- Holds an obstacle radar upright outside a drone's canopy, looking straight out. Datum: the drone's centre, and the underside of its base plate as height zero.
- Plate: M4 bolts come down through it at radius 168, 15 mm either side of the radar's line. The space below is free for a bracket and its nuts, but at the front a camera's yoke of 2 mm sheet hangs from the same bolts, between the bracket and the nuts.
- Canopy: its rim is 0.5 mm above zero. Its outside is 186 mm out at the rim, and leans inward above.
- Radar: 80 g, back plate 80 mm wide and 70 mm high, with M3 threads 18 mm either side of its middle. The middle is 31.5 mm above zero.
- Vibration: allow 10 g.
- Spray, dust and washing.
- One at the front and one at the back, so 1,000 a year.

The bolts are inside the canopy's outline and the radar is outside it, so an angle that passes under the rim does the job. I cut it from 2 mm 5052-H32, which bends cleanly to a 2 mm radius, and fold it once.

The foot lies under the plate, 37 mm long, with two 4.5 mm holes. The upright's inner face is 192 mm out, 6 mm clear of the canopy, so the canopy lifts off with the radar in place. The upright is 50 mm wide, enough for the radar's two screws with 7 mm beyond each, and rises 54 mm above the plate's underside to back up most of the radar's height.

At 10 g the radar pulls with 8 N. Over about 33 mm that is 0.26 N m, or 8 MPa at the bend.

CAD program (CadQuery, mm):

```python
"""Radar bracket.

x counts outward from the upright's outer face, 194 mm from the drone's centre,
and z upward from the foot's underside, 2 mm below the underside of the base plate.
RADAR_Z and YOKE_Z (the foot's underside) count from midway between the drone's two plates,
21.5 mm above the underside of the base plate.
"""

import cadquery as cq

M3_CLEAR = 3.4
M4_CLEAR = 4.5
PLATE_T, PLATE_GAP = 1.5, 40
PLATE_OUT = PLATE_GAP / 2 + PLATE_T
SHEET_T, SHEET_R = 2, 2
RADAR_Z = 10
MOUNT_W, MOUNT_FOOT, MOUNT_RISE, MOUNT_BOLT, RADAR_SCREW = 50, 37, 56, (26, 15), 18
YOKE_Z = -PLATE_OUT - SHEET_T

MOUNT_PROFILE = [
    (-MOUNT_FOOT, 0),
    (0, 0),
    (0, MOUNT_RISE),
    (-SHEET_T, MOUNT_RISE),
    (-SHEET_T, SHEET_T),
    (-MOUNT_FOOT, SHEET_T),
]

bracket = (
    cq.Workplane("XZ")
    .polyline(MOUNT_PROFILE)
    .close()
    .extrude(MOUNT_W / 2, both=True)
    .edges(cq.selectors.NearestToPointSelector((-SHEET_T, 0, SHEET_T)))
    .fillet(SHEET_R)
    .edges(cq.selectors.NearestToPointSelector((0, 0, 0)))
    .fillet(SHEET_R + SHEET_T)
)

bracket = (
    bracket.copyWorkplane(cq.Workplane("XY"))
    .pushPoints([(-MOUNT_BOLT[0], side * MOUNT_BOLT[1]) for side in (-1, 1)])
    .circle(M4_CLEAR / 2)
    .cutBlind(SHEET_T)
    .copyWorkplane(cq.Workplane("YZ"))
    .pushPoints([(y, RADAR_Z - YOKE_Z) for y in (-RADAR_SCREW, RADAR_SCREW)])
    .circle(M3_CLEAR / 2)
    .cutBlind(-SHEET_T)
)

result = bracket
```
